Where the track of a small robot turns back at its undriven end, it runs over a free wheel built from two discs. Design the disc. 4,000 are needed a year.

From the wheel's axis:
- The track's underside lies at a radius of 20.6 mm on the wheel.
- Guide horns on the track run between the discs and reach in to a radius of 14.6.
- The discs are held 16 mm apart by three hexagon spacers, 5 mm across flats with M3 threads, on a 19 mm circle.
- Each disc holds a ball bearing of 4 x 10 x 4 mm with a flange of 11.6 x 0.8. It goes in from the wheel's outside, must sit square, and must come out again by hand for replacement.
- Load: up to 37 N radially when the track jams, which one disc may have to take alone.

The bearing seat needs accuracy, and the rest is a flat round plate. So I laser-cut the disc from 2 mm 5052-H32 with the seat undersize, then drill and ream the seat to 10 H7 in a jig. A laser edge alone is neither round nor square enough for a bearing. The fit slides, without glue, and the flange stops the bearing and sets it square. A 0.3 mm chamfer on the outer side leads it in.

At 37 N the seat, 1.7 mm long behind its chamfer, carries 37 / (10 x 1.7), about 2 MPa, so 2 mm sheet is plenty.

The rim is plain, 41 mm across, just inside the track's underside. The horns need no groove, since they run in the gap. Three 3.2 mm holes on the 19 mm circle take the spacers' screws.

Between them are three oval openings. They leave 4 mm of metal to the bearing seat and 5.5 mm to the rim.

The part in CadQuery (millimetres):

```python
"""Idler disc. The bearing goes in from +Z, up to its flange."""

import math
import cadquery as cq

DISC_T = 2
WHEEL_HOLE = 3.2
IDLER_D = 41
IDLER_PCD = 19
IDLER_SCREWS = 3
OVAL_W, OVAL_FLANK_R, OVAL_END_R, OVAL_PCD = 6, 9, 1.8, 24
BEARING_SEAT = 10
LEAD_IN = 0.3

# The end arcs run tangent into the flanks at (+-tangent_x, +-tangent_y)
flank_x = OVAL_FLANK_R - OVAL_W / 2
end_y = math.sqrt((OVAL_FLANK_R - OVAL_END_R) ** 2 - flank_x**2)
tangent_x = flank_x * OVAL_END_R / (OVAL_FLANK_R - OVAL_END_R)
tangent_y = end_y * OVAL_FLANK_R / (OVAL_FLANK_R - OVAL_END_R)

oval = (
    cq.Workplane("XY", origin=(OVAL_PCD / 2, 0, 0))
    .moveTo(tangent_x, -tangent_y)
    .threePointArc((OVAL_W / 2, 0), (tangent_x, tangent_y))
    .threePointArc((0, end_y + OVAL_END_R), (-tangent_x, tangent_y))
    .threePointArc((-OVAL_W / 2, 0), (-tangent_x, -tangent_y))
    .threePointArc((0, -end_y - OVAL_END_R), (tangent_x, -tangent_y))
    .close()
    .extrude(DISC_T)
)

disc = (
    cq.Workplane("XY")
    .circle(IDLER_D / 2)
    .circle(BEARING_SEAT / 2)  # H7 seat of an MF104 bearing
    .extrude(DISC_T)
    .faces(">Z")
    .edges(cq.selectors.RadiusNthSelector(0))
    .chamfer(LEAD_IN)
    .faces(">Z")
    .workplane(origin=(0, 0, DISC_T))
    .polarArray(IDLER_PCD / 2, 0, 360, IDLER_SCREWS)
    .hole(WHEEL_HOLE)
)
for k in range(IDLER_SCREWS):
    disc = disc.cut(oval.rotate((0, 0, 0), (0, 0, 1), (180 + 360 * k) / IDLER_SCREWS))

result = disc
```
